- A hatch in a drone's belly needs a seat to be screwed to. The part provides it from inside.
- Datum: rear face of the frame ahead, y = 0, on the centre line. The next bulkhead's face is at y = 267.
- Shell: PC, 1.4 mm thick, curved both ways. Its opening is 191 mm wide, from y = 13.5 to 253.5, with corners of R18.5.
- Hatch: 190 × 239 mm, flush with the shell and 1.4 mm thick at its rim. Four M3 screws at x = ±36, y = 20 and 247.
- Batteries pass through: keep 135 × 200 mm clear.
- Load: 25 N outward on the hatch from suction and landing. The screws are undone many times by hire crews.
- Make 80 a year.

The seat must follow a doubly curved belly and hold threads that survive repeated use. Powder-printed PA12 does both in one piece.

It is a ring 1.6 mm thick. Outside the opening it laps the shell by 11.5 mm for glue. Inside, it leaves a 6 mm ledge under the hatch. The clear opening is 178 × 227 mm, less at the screws, and the batteries still pass. The ring ends 2 mm from each frame, so it drops in without trimming.

A 1.6 mm wall cannot hold a thread, so each screw has a 9 mm boss with a 4 mm hole for a knurled M3 insert, set hot. The screws lie on the ledge's inner edge, so the ring widens there into 11 mm pads. The inserts sit 0.3 mm below the face, which keeps them from lifting the hatch.

The part in CadQuery (millimetres):

```python
"""Battery sill. Bonded inside an opening of the belly: the ledge that its hatch is screwed to.
Drawn where it lies in the drone: the brief's y = 0 is y = 388 here, and z runs up from the floor."""

import cadquery as cq
from math import atan, cos, exp, sin, sqrt

SHELL = 1.4
BOND = 0.12  # glue line on curved faces
BAND_DRAFT = 0.16  # the inside of a shell opens this much toward its rim
# y, half width, top, bottom and widest line of the fuselage
HULL = [(22, 0, 331, 331, 331), (52, 60, 371, 298, 331), (150, 107, 417, 268, 334), (260, 134, 466, 242, 341),
        (400, 154, 504, 207, 356), (560, 168, 523, 175, 375), (720, 172, 525, 155, 391), (880, 164, 514, 154, 401),
        (1040, 147, 497, 171, 403), (1200, 127, 482, 196, 399), (1360, 108, 470, 220, 386), (1520, 90, 452, 239, 365),
        (1650, 72, 431, 253, 345), (1742, 55, 408, 265, 331)]
# y, lean of the flanks: the chine grows from y 500 until just past amidships, and runs on to the rear wing
CHINE = [(500, 0.03), (950, 0.15)]
FLANK = 0.9
BELLY = 0.8
BAND = 3.5
PLY = 3
PLAY = 0.2  # of tabs, tubes and plugs in cut holes
LEG_FRAME = 385
FRONT_BULKHEAD = 655
BATTERY_HATCH = (402, 641, 190)
HATCH_R = 18
HATCH_SCREW_IN = 6
HATCH_SCREW_X = 36
SILL = (12, 6, 1.6)  # reach past the hatch's edge, ledge under the hatch, thickness


def between(rows, t, knots):
    """The row at t on a smooth curve through the rows."""
    k = min(sum(t > v for v in knots[1:]), len(rows) - 2)

    def rate(i, j):
        a = min(max(i - 1, 0), len(rows) - 3)
        (p, q, r), (u, v, w) = knots[a:a + 3], (row[j] for row in rows[a:a + 3])
        return (v - u) / (q - p) + ((w - v) / (r - q) - (v - u) / (q - p)) / (r - p) * (2 * knots[i] - p - q)

    h = knots[k + 1] - knots[k]
    s = (t - knots[k]) / h
    return [(1 + 2 * s) * (1 - s) ** 2 * rows[k][j] + s * (1 - s) ** 2 * h * rate(k, j) + s * s * (3 - 2 * s) * rows[k + 1][j] + s * s * (s - 1) * h * rate(k + 1, j)
            for j in range(1, len(rows[0]))]


def steps(a, b, n):
    return [a + (b - a) * k / (n - 1) for k in range(n)]


def blossom(poles, turns):
    for t in turns:
        poles = [tuple(u + (v - u) * t for u, v in zip(p, q)) for p, q in zip(poles, poles[1:])]
    return poles[0]


def height(poles, along):
    """Where a Bezier curve stands at this value of its first coordinate."""
    a, b, n = 0, 1, len(poles) - 1
    for _ in range(30):
        t = (a + b) / 2
        a, b = (t, b) if (blossom(poles, [t] * n)[0] - along) * (poles[-1][0] - poles[0][0]) < 0 else (a, t)
    return blossom(poles, [t] * n)[1]


def station(y, wall=0.0):
    """Half width, top, bottom and widest line of the fuselage at y, wall inside its skin."""
    nose = HULL[0][0]
    knots = [sqrt(r[0] - nose) for r in HULL]
    row = lambda d: between(HULL, sqrt(max(d, 0)), knots)
    depth = y - nose
    sizes = row(depth)
    for j, out in enumerate((1, 1, -1) if wall else ()):
        lean = 0
        for _ in range(6):
            d = max(depth - wall * sin(lean), 0.002)
            lean = atan(out * (row(d + 0.001)[j] - row(d - 0.001)[j]) / 0.002)
        sizes[j] = row(depth - wall * sin(lean))[j] - out * wall * cos(lean)
    return sizes


def band(y):
    """The wall stands upright this far to each side of the seam, where its flange is routed off."""
    return BAND * (1 - exp(-abs(y - HULL[0][0]) / 2) * 0.8)


def arch(y, wall=0.0):
    """Poles (x, z) of the belly at y."""
    half, _, bottom, mid = station(y, wall)
    (y0, lean0), (y1, lean1) = CHINE
    t = min(max((y - y0) / (y1 - y0), 0), 1)
    t = t * t * (3 - 2 * t)
    mid -= band(y)
    high = bottom - mid
    right = [(half, mid), (half - (lean0 + (lean1 - lean0) * t) * FLANK * abs(high), mid + FLANK * high), (BELLY * half, mid + (1.6 - FLANK / 2) * high)]
    return right + [(-x, z) for x, z in right[::-1]]


def half_hull(wall, ys):
    """The room inside the belly of the fuselage, which runs past the rim."""
    wires = []
    for y in ys:
        half, _, _, mid = station(y, wall)
        rim = mid + 3
        half += BAND_DRAFT
        poles = [cq.Vector(x, y, z) for x, z in arch(y, wall)]
        left, right = cq.Vector(-half, y, rim), cq.Vector(half, y, rim)
        wires.append(cq.Wire.assembleEdges([
            cq.Edge.makeBezier(poles),
            cq.Edge.makeLine(poles[-1], left),
            cq.Edge.makeLine(left, right),
            cq.Edge.makeLine(right, poles[0]),
        ]))
    return cq.Workplane(obj=cq.Solid.makeLoft(wires))


def hull_z(x, y):
    return height(arch(y), x)


def hatch_plan(hatch, gap=0.0):
    y0, y1, width = hatch
    return (
        cq.Workplane("XY", origin=(0, (y0 + y1) / 2, 0))
        .rect(width + 2 * gap, y1 - y0 + 2 * gap)
        .extrude(300)
        .edges("|Z")
        .fillet(HATCH_R + gap)
    )


def hatch_screws(hatch):
    return [(x, y) for y in (hatch[0] + HATCH_SCREW_IN, hatch[1] - HATCH_SCREW_IN) for x in (HATCH_SCREW_X, -HATCH_SCREW_X)]


def on_belly(x, y):
    """A place on the belly: z points outward."""
    across = cq.Vector(2, 0, hull_z(x + 1, y) - hull_z(x - 1, y))
    along = cq.Vector(0, 2, hull_z(x, y + 1) - hull_z(x, y - 1))
    return cq.Plane(origin=(x, y, hull_z(x, y)), xDir=across, normal=along.cross(across))


def hatch_stations(hatch):
    return steps(hatch[0] - 30, hatch[1] + 30, 9)


hatch = BATTERY_HATCH

(lap, ledge, thick), ys = SILL, hatch_stations(hatch)
first, last = LEG_FRAME + PLY, FRONT_BULKHEAD
seats = [
    cq.Workplane(on_belly(x, y)).workplane(offset=-SHELL - BOND - 0.3)
    for x, y in hatch_screws(hatch)
]

part = (
    hatch_plan(hatch, lap)
    .intersect(
        cq.Workplane("XY", origin=(0, (first + last) / 2, 0))
        .rect(400, last - first - 2 * PLAY)
        .extrude(300)
    )
    .cut(hatch_plan(hatch, -ledge))
    .union(cq.Workplane("XY").pushPoints(hatch_screws(hatch)).circle(5.5).extrude(300))
    .intersect(half_hull(SHELL + BOND, ys))
    .cut(half_hull(SHELL + BOND + thick, ys))
)
for seat in seats:
    part = part.union(seat.circle(4.5).extrude(-5.5))
for seat in seats:
    part = part.cut(seat.circle(2).extrude(8, both=True))  # M3 inserts

result = part
```
